- Sits on the end of a mast roller's axle, holds the roller on, and slides along the web of a steel mast channel when the mast is pushed sideways.
- Need: 160 a year.
- Datum: its seat, a shim of 56 mm diameter on the roller's inner ring. The channel's web is 11.0 mm from that seat.
- The roller's outer ring turns round it, with a recess of 64 mm diameter. Its face stands 9 mm over the inner ring, or 7 mm over the seat with the usual 2 mm shim; shims run from 0 to 4 mm, to suit the mast's width.
- An M8 button-head screw, head 14 mm across and 4.4 mm high, clamps it to the axle.
- Play to the web when new: about 0.5 mm. At least 2.5 mm may wear away before the screw touches the web.
- Side load: 2 kN, from 1,500 kg standing 50 mm off centre on rollers 360 mm apart.
- Grease and dust; it slides at 70 mm/s.

A pad that rubs on a steel web should wear before the web does, so it is phosphor bronze, turned from bar and parted off.

The thickness follows from the gap: 11.0 less 0.5 mm of play gives 10.5. The diameter is 56 mm, the same as the shim, which leaves 4 mm to the turning ring all round.

The screw's head has to lie deep. A 16 mm counterbore leaves a floor of 3.5 mm, so the head's top is at 7.9 mm and 2.6 mm of bronze can wear away. That holds with shims of 1.1 mm or more. On the narrowest mast, with no shim, the roller's outer ring lies only 1.5 mm behind the new sliding face and would rub on the web first, so there the pad must be renewed before 1.5 mm has gone. The floor is clamped between head and shim, and has a 9 mm hole for the M8 screw.

The sliding face is a ring from 16 to 54 mm diameter, or 2,090 mm². At 2 kN it bears about 1 MPa. A 1 mm chamfer round the rim lets it ride over grit.

The model, in FreeCAD:

```python
"""Thrust pad."""

import FreeCAD as App
import Part
from FreeCAD import Vector

CHANNEL_H = 50
CHANNEL_T = 17
NEST = 6
ROLLER_HUB = 22
SHIM_T, SIDE_PLAY, PAD_FLOOR, THRUST_D = 2, 0.5, 3.5, 56  # shims of 0 to 4 give this play at the narrowest place of a mast that is up to 4 narrow or wide
ROLLER_SEAT = NEST - SHIM_T
ROLLER_END = ROLLER_SEAT + ROLLER_HUB
THRUST_SEAT = ROLLER_END + SHIM_T


def make_thrust_pad():
    """Keeps a roller on its stub, and takes the side thrust against the web; 2.6 may wear away before the screw's head shows."""
    r, t = THRUST_D / 2, CHANNEL_H + NEST - CHANNEL_T - THRUST_SEAT - SIDE_PLAY
    pad = Part.makeCylinder(r, t - 1)
    pad = pad.fuse(Part.makeCone(r, r - 1, 1, Vector(0, 0, t - 1)))
    pad = pad.cut(Part.makeCylinder(4.5, t + 2, Vector(0, 0, -1)))
    pad = pad.cut(Part.makeCylinder(8, t, Vector(0, 0, PAD_FLOOR)))
    return pad.removeSplitter()


result = make_thrust_pad()
Part.show(result)
```
